The work angle of a welding torch is set by turning a hub about a horizontal pin, then pinching the hub onto it with a lever. Design the pin.

Measured along its axis from the saddle's front face:

- Saddle: aluminium, 8 mm thick behind the face, bore 14 mm. Its back can be reached, in a space 19 mm across and 30 mm deep.
- Hub: aluminium, 22 mm wide, bore 18 mm, in front of the face. It must turn freely when unclamped, yet not come off.
- Torque when clamped: 4.4 N m, from 30 N at 146 mm. The pin must not turn in the saddle.
- Surroundings: heat and spatter.

300 a year.

The pin is turned from 11SMnPb30 bar, a free-cutting steel, and blackened.

From the back it has three diameters. The 14.05 mm end presses into the saddle and stops 0.5 mm short of its rear face, so the screw's washer bears on the saddle and not on the pin. The journal is 17.95 mm, which lets the hub turn with little play. A 24 mm head, 3 mm thick, keeps the hub on; it stands 22.2 mm from the saddle, 0.2 mm more than the hub's width.

An M6 thread in the rear end, 12 mm deep, takes a screw that draws the journal's shoulder against the saddle. With about 9 kN, friction of 0.15 and an 8 mm mean radius, the shoulder alone resists roughly 10 N m. That is twice the clamped torque, before counting the press fit. The 9 kN needs a hardened washer, 6.4 x 17 x 3 mm, because it spans the 14 mm bore under a 10.5 mm screw head. A common large washer, 1.6 mm thick, dishes at about 5 kN, and the shoulder then resists only about 6 N m.

The model, in FreeCAD:

```python
"""Pivot pin."""

import FreeCAD as App
import Part
from FreeCAD import Vector

Z = Vector(0, 0, 1)
PITCH = {3: 0.5, 4: 0.7, 5: 0.8, 6: 1, 8: 1.25, 10: 1.5}
TAP_DRILL = {3: 2.5, 4: 3.3, 5: 4.2, 6: 5, 8: 6.8, 10: 8.5}
RUN = 0.05
PRESS = 0.05
SADDLE_T = 8
PIVOT_D = 18
PIVOT_END = 14
PIVOT_THREAD = 12
HUB_W = 22
HUB_PLAY = 0.2


def tapped(shape, size, depth, point, way):
    """The shape with a blind thread cut from a point along way, drilled three pitches deeper."""
    thread = Part.makeCylinder(size / 2, depth, point, way)
    drill = Part.makeCylinder(TAP_DRILL[size] / 2, depth + 3 * PITCH[size], point, way)
    return shape.cut(thread).cut(drill)


def steps(start, *lengths, edge):
    """The (r, z) line of a turned outside from its (diameter, end) steps, with a lead-in on each open corner."""
    points, z0 = [], start
    for k, (d, z1) in enumerate(lengths):
        r = d / 2
        before, after = (not 0 <= i < len(lengths) or d - lengths[i][0] > 3 * edge for i in (k - 1, k + 1))
        points += [(r - edge, z0), (r, z0 + edge)] if before else [(r, z0)]
        points += [(r, z1 - edge), (r - edge, z1)] if after else [(r, z1)]
        z0 = z1
    return points


def half_section(outside):
    """The face that a turned piece is revolved from."""
    line = outside + [(0, outside[-1][1]), (0, outside[0][1]), outside[0]]
    return Part.Face(Part.makePolygon([Vector(r, 0, z) for r, z in line]))


PIVOT_LINE = steps(0.5 - SADDLE_T, (PIVOT_END + PRESS, 0), (PIVOT_D - RUN, HUB_W + HUB_PLAY), (24, HUB_W + HUB_PLAY + 3), edge=0.3)

pin = half_section(PIVOT_LINE).revolve(Vector(0, 0, 0), Z, 360)
pin = tapped(pin, 6, PIVOT_THREAD, Vector(0, 0, PIVOT_LINE[0][1]), Z)  # a screw draws the shoulder against the saddle

result = pin
Part.show(result)
```
